An electrical cabinet for a machine tool needs its top.

- The walls are a bent shell of 1.5 mm sheet, 400 x 800 mm outside, with 3 mm outer corner radii. The roof is joined to them. One long side is the door opening, with 36 mm jambs and a sill under the roof.
- The finished cabinet weighs about 130 kg and is lifted by crane from the roof, with four M12 eye bolts to DIN 580 and nuts inside.
- If the slings are uneven, two eyes carry everything: 640 N each.
- Dust must stay out, and nothing may drip in through open joints.
- People reach over the edge when they service the cabinet.
- Quantity: 30 a year.

The lift decides this part, not the cover. It is flat DC01 sheet, 3 mm thick, twice the walls, so that the eyes do not pull a thin skin out of shape. A laser cuts it to 400 x 800 mm with 3 mm corners that match the shell, and it is welded on. There are no folds to leak, but the weld must run unbroken round the walls and along the top of the sill, or a seam stays open over the doors. The eye holes are open joints too: they leave 0.75 mm round each M12 thread, and a bare collar does not seal that. Each eye is therefore set on a bead of sealant under its collar, and stays in after the lift.

Four 13.5 mm holes take the M12 eyes, 270 x 720 mm apart. They lie 40 mm from the end walls and 65 mm from the long sides. Each load then enters the walls near a corner over a short lever and does not dish the middle of the sheet. Bending round the eyes at 640 N is to be tested on the first lift.

The outer edges are broken by 0.3 mm, because hands meet them.

CAD program (build123d, mm):

```python
"""Cabinet roof."""

from build123d import *

CLEAR = {3: 3.4, 4: 4.5, 5: 5.5, 6: 6.6, 8: 9, 10: 11, 12: 13.5, 16: 17.5}
EDGE = 0.3  # cut edges that a hand meets are broken so far
CABINET = (400, 800, 1270)
CABINET_T = 1.5
LID_T = 3
CABINET_EYES = (270, 720)
X, Y, Z = Vector(1, 0, 0), Vector(0, 1, 0), Vector(0, 0, 1)
LOW = (Align.CENTER, Align.CENTER, Align.MIN)
BOTH = (-1, 1)


def at(x=0, y=0, z=0, up=Z, along=None):
    """The place whose z axis points up and whose x axis points along."""
    return Plane((x, y, z), along or (Y if abs(up.X) > 0.9 else X), up).location


def grid(dx, dy, z=0, x=0, y=0):
    return [(x + i * dx / 2, y + j * dy / 2, z) for i in BOTH for j in BOTH]


def drill(d, points, depth, into=Z):
    with Locations(*[at(*p, into) for p in points]):
        Cylinder(d / 2, depth, align=LOW, mode=Mode.SUBTRACT)


def break_edges(piece, edge, ways=(Z, -Z)):
    """Chamfers the outlines of the faces that lie farthest along these ways; without edge, the piece stays as it is cut."""
    if edge:
        chamfer([e for way in ways for face in piece.faces().group_by(Axis((0, 0, 0), way))[-1] for e in face.outer_wire().edges()], edge)


def slab(size, r=0, x=0, y=0, z=0, mode=Mode.ADD):
    """A plate that lies on z, with corners of radius r."""
    with BuildSketch(Plane.XY.offset(z)) as outline:
        with Locations((x, y)):
            RectangleRounded(size[0], size[1], r) if r else Rectangle(size[0], size[1])
    extrude(outline.sketch, amount=size[2], mode=mode)


edge = EDGE
size = (*CABINET[:2], LID_T)
d = CLEAR[12]
points = grid(*CABINET_EYES)
r = 2 * CABINET_T
edge = edge

with BuildPart() as piece:
    slab(size, r)
    break_edges(piece, edge)
    drill(d, [(x, y, 0) for x, y, *_ in points], size[2])

result = piece.part
```
